Both ends of the lift belt meet behind the carriage plate, in a toothed end clamp. Design the piece between that clamp and the plate. Datum: the plate's back face, at mid-height and mid-width.

The belt's smooth back must lie 25 mm behind the plate, in line with its pulleys. The end clamp is 100 wide and 240 high, centred 64.6 mm up. It has M8 threads at x = ±42, at heights −23.4, 26.6, 102.6 and 152.6 mm. The plate has through holes only for the upper four. Oil tubes pass at x = ±66.

The belt can pull with 9 kN. A fitter must be able to close the clamp on the belt first, and then hang the carriage on it from the front. We build 60 robots a year.

The distance to the belt is given, so this is a solid spacer: S235 flat bar, 100 × 25 mm, sawn to 240 mm. It backs the end clamp over its full length and keeps the engaged teeth in their grooves. Its sides stay well inside the oil tubes.

The two groups of screws do different jobs. The lower four close clamp and block on the belt ends before the carriage is there. The plate has no holes for them, so their heads must not stand out; I sink them in slots, 15 mm wide and 9 mm deep, milled from the plate's side and open to the bar's sides. That leaves 16 mm of steel under the heads, which keep their whole seat. Round counterbores would leave a sliver of only 0.5 mm at the bar's sides, which the bar's tolerance in width can use up.

The upper four are plain 9 mm holes. Long screws from the front pass through them into the clamp and tie everything to the carriage. With these four undone, the carriage is free of the belt, whose ends stay joined. Nothing else holds the carriage up, so it must be let down on to its lower buffers before they are loosened. The counterweight would then hang on the lift's brake alone, so it too must be propped first, on two 10 mm bars through the upper pair of prop holes in the column.

CAD program (CadQuery, mm):

```python
"""Belt block. The origin lies on the clamp's side, 25 mm behind the brief's datum; y points up, and z forward to the plate."""

import cadquery as cq

COLUMN_TOP = 3075
HEAD_T = 20
HEAD_Z = COLUMN_TOP + HEAD_T
CARRIAGE_Z = 1810
BELT_PITCH = 14
BELT_BLOCK_T = 25
CLAMP_W = 100
END_TEETH = 17
CLAMP_PITCH = (84, 50)
END_CLAMP_L = END_TEETH * BELT_PITCH + 2
PILLOW_H = 47.6
RISER_H = 55
LIFT_Z = HEAD_Z + RISER_H + PILLOW_H
UPPER_END_Z, LOWER_END_Z = (LIFT_Z - teeth * BELT_PITCH for teeth in (90, 99))
END_CLAMP_Z = (UPPER_END_Z + LOWER_END_Z) / 2
CLEAR = {4: 4.5, 5: 5.5, 6: 6.6, 8: 9, 10: 11, 12: 13.5, 14: 15.5, 16: 17.5}
SINK = {8: (15, 9), 10: (18, 11), 12: (20, 13)}
CORNERS = [(-1, -1), (1, -1), (1, 1), (-1, 1)]


def grid(dx, dy, x=0, y=0):
    return [(x + s * dx / 2, y + t * dy / 2) for s, t in CORNERS]


CLAMP_SCREWS, LOWER_END_SCREWS = (grid(*CLAMP_PITCH, 0, z - CARRIAGE_Z) for z in (UPPER_END_Z, LOWER_END_Z))  # the lower two first

block = (
    cq.Workplane("XY")
    .center(0, END_CLAMP_Z - CARRIAGE_Z)
    .box(CLAMP_W, END_CLAMP_L, BELT_BLOCK_T, centered=(True, True, False))
    .faces(">Z")
    .workplane(origin=(0, 0, 0))
    .pushPoints(CLAMP_SCREWS + LOWER_END_SCREWS)
    .hole(CLEAR[8])
)

# slots for the lower screws' heads, open to the bar's sides
block = (
    block.faces(">Z")
    .workplane(origin=(0, 0, 0))
    .pushPoints([(x * CLAMP_W / CLAMP_PITCH[0], y) for x, y in LOWER_END_SCREWS])
    .slot2D(CLAMP_W - CLAMP_PITCH[0] + SINK[8][0], SINK[8][0])
    .cutBlind(-SINK[8][1])
)

result = block
```
